This ring holds a glazed sleeve in an ISO-K 100 vacuum port. Datum: the sealing face, heights toward the air.

- **Port:** rim 130 mm, 12 mm thick. Centring groove with a 102.2 mm outer wall, 4.5 deep, at least 5 wide. Flat O-ring land from 104 to 120. Claws hook in from 115 to 125, 2 deep in the air face. A 3 mm wire ring sinks halfway into the rim at height 5.
- **Sleeve (Kovar, 5 ppm/K), entering from the air side:** neck 63.9 mm outside, 0.45 thick, ending at height 0.5, where it is joined leak-tight. Flat shoulder underside at height 7, out to 69.2. Collar 74 mm from height 9 up; it must not touch.

The sleeve presses down with 425 N. Bakes reach 150 °C, and the sleeve's glass must feel neither them nor the clamps. Our lathe cannot groove faces. 400 a year.

The port fixes the outside; the sleeve settles the rest.

**Material and process.** 304L welds well to Kovar and suits vacuum. A slice of bar is turned from both sides, and the face grooves are milled between chuckings. The claw groove starts at 112 mm, which makes it 6.5 mm wide for a 6 mm cutter.

**Weld lip.** In a bake the 64 mm seat outgrows the neck by 12e-6 × 130 × 64 = 0.10 mm. A lip 0.8 mm thick, freed for 4.5 mm by a trench out to 80 mm, flexes with the neck and holds the weld's heat. It ends at 0.5 mm, so the bead lies below the sealing face.

**Ledge.** 2 mm thick, it bends with 6 × 425 × 4 / (π × 76 × 2²) = 11 MPa at the bore wall. Inside 68 mm it falls by 0.2 mm, so that the shoulder can flex as the lip lengthens.

**Bore.** 76 mm leaves 1 mm round the collar.

The model, in OpenSCAD:

```openscad
// Flange.

$fn = 96;

FLANGE_D = 130;
FLANGE_T = 12;
CLAW_OUTER_D = 125;  // groove for ISO-K claw clamps
CLAW_INNER_D = 112;
CLAW_DEPTH = 2;
WIRE_R = 1.5;  // rim groove for the wire ring of an ISO-F 100 bolt collar
WIRE_Z = 5;
CENTRING_D = 102.2;  // groove for the lip of an ISO 100 centring ring
CENTRING_INNER_D = 88;
CENTRING_DEPTH = 4.5;
BORE_D = 76;  // stands clear of the sleeve, so that the clamps don't strain the glass
LEDGE_Z = 7;  // carries the sleeve's shoulder against the air's pressure
DISH_D = 68;  // inside this the ledge falls away, so that the shoulder flexes as the lip outgrows the neck
DISH_DEPTH = 0.2;
WELD_Z = 0.5;  // the weld lies sunk under the sealing face
LIP_WALL = 0.8;  // weld lip, which flexes with the sleeve's neck in a bake
RELIEF_D = 80;  // trench that frees the lip and keeps the weld's heat in it
RELIEF_DEPTH = 5;
CHAMFER = 0.5;
EDGE_BREAK = 0.3;
CORNER_R = 0.4;  // turned corners
FLOOR_R = 0.5;  // in the ring grooves, so that they wash clean and the lip has no notch
VIEW_D = 63;
WALL = 0.5;  // the sleeve's, which sizes the seat; the neck is 0.05 thinner, for play
SEAT_D = VIEW_D + 2 * WALL;
LIP_D = SEAT_D + 2 * LIP_WALL;
DISH_Z = LEDGE_Z - DISH_DEPTH;
EPS = 0.01;

// A plain ring in the half section.
module band(inner_d, outer_d, low, high) {
    translate([inner_d / 2, low])
        square([(outer_d - inner_d) / 2, high - low]);
}

// Cutter that chamfers the square corner at this diameter and height.
module corner_chamfer(d, z, size) {
    translate([d / 2, z])
        circle(r = size, $fn = 4);
}

// Cutter for a groove with rounded corners, from a face of the half section to the floor.
module ring_groove(inner_d, outer_d, face, floor_z) {
    inward = sign(face - floor_z);
    hull() {
        for (r = [inner_d / 2 + FLOOR_R, outer_d / 2 - FLOOR_R])
            translate([r, floor_z + inward * FLOOR_R])
                circle(r = FLOOR_R);
        band(inner_d, outer_d, min(face, face + inward * EPS), max(face, face + inward * EPS));
    }
}

// Cutter for the round rim groove, with its mouth's edges rounded.
module rim_groove() {
    reach = WIRE_R + EDGE_BREAK;
    mouth = sqrt(reach * reach - EDGE_BREAK * EDGE_BREAK);
    lean = asin(EDGE_BREAK / reach);
    translate([FLANGE_D / 2, WIRE_Z])
        polygon(concat(
            [[EPS, -mouth], [EPS, mouth]],
            [for (i = [0 : 16]) let (a = -(90 - lean) * i / 16)
                [-EDGE_BREAK + EDGE_BREAK * cos(a), mouth + EDGE_BREAK * sin(a)]],
            [for (i = [1 : 47]) let (a = 90 + lean + (180 - 2 * lean) * i / 48)
                [WIRE_R * cos(a), WIRE_R * sin(a)]],
            [for (i = [16 : -1 : 0]) let (a = (90 - lean) * i / 16)
                [-EDGE_BREAK + EDGE_BREAK * cos(a), -mouth + EDGE_BREAK * sin(a)]]
        ));
}

module section() {
    difference() {
        band(SEAT_D, FLANGE_D, 0, FLANGE_T);
        for (z = [0, FLANGE_T])
            corner_chamfer(FLANGE_D, z, CHAMFER);

        // Bore and ledge for the sleeve
        hull() {
            band(0, BORE_D - 2 * CORNER_R, LEDGE_Z, FLANGE_T + EPS);
            band(0, BORE_D, LEDGE_Z + CORNER_R, FLANGE_T + EPS);
            translate([BORE_D / 2 - CORNER_R, LEDGE_Z + CORNER_R])
                circle(r = CORNER_R);
        }
        corner_chamfer(BORE_D, FLANGE_T, CHAMFER);

        // Dish in the ledge, and lead-in of the neck seat
        polygon([
            [SEAT_D / 2 - EPS, LEDGE_Z + EPS],
            [SEAT_D / 2 - EPS, DISH_Z - CHAMFER - EPS],
            [SEAT_D / 2 + CHAMFER, DISH_Z],
            [DISH_D / 2, LEDGE_Z],
            [DISH_D / 2, LEDGE_Z + EPS]
        ]);

        // Claw groove
        ring_groove(CLAW_INNER_D, CLAW_OUTER_D, FLANGE_T, FLANGE_T - CLAW_DEPTH);
        for (d = [CLAW_INNER_D, CLAW_OUTER_D])
            corner_chamfer(d, FLANGE_T, EDGE_BREAK);

        // Rim groove
        rim_groove();

        // Centring groove; the O-ring seals on the land outside it
        ring_groove(CENTRING_INNER_D, CENTRING_D, 0, CENTRING_DEPTH);
        for (d = [CENTRING_INNER_D, CENTRING_D])
            corner_chamfer(d, 0, EDGE_BREAK);

        // Weld lip and its trench
        band(0, RELIEF_D, -EPS, WELD_Z);
        ring_groove(LIP_D, RELIEF_D, 0, RELIEF_DEPTH);
        corner_chamfer(RELIEF_D, 0, EDGE_BREAK);
    }
}

rotate_extrude($fn = 240)
    section($fn = 48);
```
